An LC plug's ceramic ferrule floats on a spring. We need the piece that holds the ferrule, centres it at rest and carries the spring's force. All lengths in mm from the plug housing's front face.

- Ferrule: 1.249 ±0.001 across, 6.4 long, tip 1.8 in front of the housing. It must never shift in this part.
- Housing: a 3.1 bore ends at 3.1; a 2.4 hole follows, opening at 3.4 into a 45° seat. A pocket, hexagonal and 2.95 across flats, runs from 3.65 to 5.4.
- At rest the part sits on that seat. It slides back 1.0 and then stops against a face at 6.3 with a 2.7 bore.
- Spring: 2.4 outside, 1.6 inside, its front end at 7.2 at rest; up to 6.4 N.
- A plastic tube, 1.4 outside and 1.1 inside, starts at 5.0 and leads the 0.9 buffered fibre in from behind.
- Epoxy bonds the fibre. Indoors, −5 to 65 °C.
- Yearly need: 100,000.

Everything here must run true to one axis, so I turn it from C360 hexagon bar on a lathe with a second spindle, since both ends are bored. The bar's flats, 2.8 mm apart, become the head and slide in the pocket with 0.075 mm on each side.

A 45-degree cone on the head finds the housing's seat and centres the ferrule at rest. The head ends at 5.3, which gives the 1.0 mm of travel. Behind it a 2.4 mm barrel enters the 2.7 mm bore, and its end face matches the spring's ring.

The ferrule is pressed 1.5 mm deep into a 1.225 H7 seat. With the ferrule's own tolerance that is 13 to 25 µm tight. The part is nickel-plated first and reamed afterwards, so plating can't alter the fit. At the back a 1.3 mm bore squeezes the 1.4 mm tube, and a short cone joins it to the 1.0 mm passage, so the fibre meets no square step there.

The part in CadQuery (millimetres):

```python
"""LC ferrule holder."""

import cadquery as cq
from math import cos, radians

FERRULE_PRESS = 0.024  # seats are reamed H7 this much under the ferrule, and so are 0.012 tight or more
LC_FERRULE_D, LC_TIP = 1.249, 1.8
LC_FERRULE_L = 6.4
SEAT_X = 3.4
SEAT_D = 2.4
HOLDER_X = 3.1
HEX_AF = 2.8
HEX_END = 5.3
BARREL_D, BARREL_END, LC_SEAT_D, HOLDER_BORE = 2.4, 7.2, round(LC_FERRULE_D - FERRULE_PRESS, 3), 1.0
LEAD_IN_X = 5.0
LEAD_IN_SEAT_D = 1.3

nose_r, corner_r = SEAT_D / 2 - (SEAT_X - HOLDER_X), HEX_AF / 2 / cos(radians(30))
seat_end, tube_r = LC_FERRULE_L - LC_TIP, LEAD_IN_SEAT_D / 2

# Seating cone, head and barrel
holder = (
    cq.Workplane("XY")
    .polyline([(HOLDER_X, 0), (HOLDER_X, nose_r), (HOLDER_X + corner_r, nose_r + corner_r), (HEX_END, nose_r + corner_r),
               (HEX_END, BARREL_D / 2), (BARREL_END, BARREL_D / 2), (BARREL_END, 0)])
    .close()
    .revolve(360, (0, 0, 0), (1, 0, 0))
)
hexagon = cq.Workplane("YZ", origin=(HOLDER_X, 0, 0)).polygon(6, 2 * corner_r).extrude(BARREL_END)
holder = holder.intersect(hexagon)

# Ferrule seat, and the lead-in tube's seat, which a cone joins to the passage
passage = (
    cq.Workplane("XY")
    .polyline([(HOLDER_X, 0), (HOLDER_X, LC_SEAT_D / 2 + 0.05), (HOLDER_X + 0.05, LC_SEAT_D / 2), (seat_end, LC_SEAT_D / 2),
               (seat_end, HOLDER_BORE / 2), (LEAD_IN_X - 0.1, HOLDER_BORE / 2), (LEAD_IN_X, tube_r), (BARREL_END - 0.15, tube_r),
               (BARREL_END, tube_r + 0.15), (BARREL_END, 0)])
    .close()
    .revolve(360, (0, 0, 0), (1, 0, 0))
)

result = holder.cut(passage)
```
